- Removable chamber wall of an air shower; carries six air nozzles and closes the clean-air box behind.
- Datum: y from the wall's middle, z from the ground.
- Box opening: y ±312, z 637 to 1612, with a sponge gasket round it.
- Neighbouring panels end at y ±332, z 614 and 1651.
- Nozzles at y ±165, z 786, 1132 and 1478: body 137 mm across, front flange 164, three studs on a 153 circle, one at the top, 4.5 mm thick at the root.
- Upright ribs, 32 mm wide, are welded behind at y 0 and ±290, and hook in at the top.
- The frame has M4 threads at y ±75 and ±225, z 628, and at y ±321, z 760 and 1000.
- Grips: M4 screws at y ±290, z 832 and 928.
- Air pressure 545 Pa; wiped with isopropanol.
- 600 a year.

People see this panel and it gets wiped with alcohol, so it is brushed stainless 304 without paint. It stays a flat sheet, laser cut in one go, because the ribs behind give it its stiffness.

1.2 mm is enough. Between two ribs 258 mm are free, and 545 Pa bend a strip there with 4.5 N mm per mm of width. The nozzle holes take 139 of every 346 mm of height, which raises that to 7.6 N mm, or 32 MPa. The steel yields at about 210 MPa.

At 660 x 1033 mm the panel leaves a 2 mm seam all round and overlaps the opening by at least 18 mm, where the gasket lies.

The six holes are 139 mm wide. They clear the nozzles' bodies, and the 164 mm flanges hide them. The stud holes are 5 mm, to pass the studs' thicker roots. Eight holes for the frame's M4 screws are also 5 mm, so the panel can shift by 0.5 mm each way. The grips' four holes are 4.5 mm.

The part in CadQuery (millimetres):

```python
"""Nozzle panel: x runs along the wall, y up from the panel's middle, 1132.5 above the ground, and z from the chamber's side into the box."""

import math

import cadquery as cq

SHEET = 1.2  # cabinets, base, roof and wall panels
CLEAR = {3: 3.4, 4: 4.5, 5: 5.5, 6: 6.6, 12: 14}  # screw holes
STUD_HOLE = {3: 5, 6: 8}  # over a weld stud's flange
WIDE = {4: 5, 5: 6.5, 6: 7.5}  # screw holes that take up the tolerances between weldments
SEAM = 2
UPPER_SEAM_Z, LOWER_SEAM_Z = 1650, 615
PANEL_W = 660
BAY_W = 624  # passes the 610 filter
NOZZLE_PANEL = (LOWER_SEAM_Z + SEAM / 2, UPPER_SEAM_Z - SEAM / 2)
EDGE_SCREW_Y = (PANEL_W + BAY_W) / 4
NOZZLE_SCREWS = [(y, 628) for y in range(-225, 226, 150)] + [(y, z) for y in (-EDGE_SCREW_Y, EDGE_SCREW_Y) for z in (760, 1000)]
RIB_W = 32
RIB_SIDE_ROOM = 6
NOZZLE_RIB_YS = [n * (BAY_W / 2 - RIB_SIDE_ROOM - RIB_W / 2) for n in (-1, 0, 1)]
GRIP_Z = 880
GRIP_CENTRES = 96
GRIP_SCREWS = [(y, GRIP_Z + s * GRIP_CENTRES / 2) for y in NOZZLE_RIB_YS[::2] for s in (-1, 1)]
NOZZLE_Z, NOZZLE_ROW, NOZZLE_COLUMN = 1132, 346, 330
NOZZLES = [(y * NOZZLE_COLUMN / 2, NOZZLE_Z + z * NOZZLE_ROW) for z in (1, 0, -1) for y in (-1, 1)]
NOZZLE_HOLE, NOZZLE_STUD_CIRCLE, NOZZLE_STUDS = 139, 153, 3


def bolt_circle(d, count, start=90):
    angles = [math.radians(start + n * 360 / count) for n in range(count)]
    return [(d / 2 * math.cos(a), d / 2 * math.sin(a)) for a in angles]


def middle(span):
    return (span[0] + span[1]) / 2


def blank(w, h, t=SHEET, r=1.5):
    return cq.Workplane("XY").box(w, h, t, centered=(True, True, False)).edges("|Z").fillet(r)


NOZZLE_STUD_POINTS = bolt_circle(NOZZLE_STUD_CIRCLE, NOZZLE_STUDS)

centres = [(y, z - middle(NOZZLE_PANEL)) for y, z in NOZZLES]
panel = (
    blank(PANEL_W, NOZZLE_PANEL[1] - NOZZLE_PANEL[0])
    .faces(">Z")
    .workplane(origin=(0, 0, 0))
    .pushPoints([(y, z - middle(NOZZLE_PANEL)) for y, z in NOZZLE_SCREWS])
    .hole(WIDE[4])
    .pushPoints(centres)
    .hole(NOZZLE_HOLE)
    .pushPoints([(x + u, y + v) for x, y in centres for u, v in NOZZLE_STUD_POINTS])
    .hole(STUD_HOLE[3])
    .pushPoints([(y, z - middle(NOZZLE_PANEL)) for y, z in GRIP_SCREWS])
    .hole(CLEAR[4])
)

result = panel
```
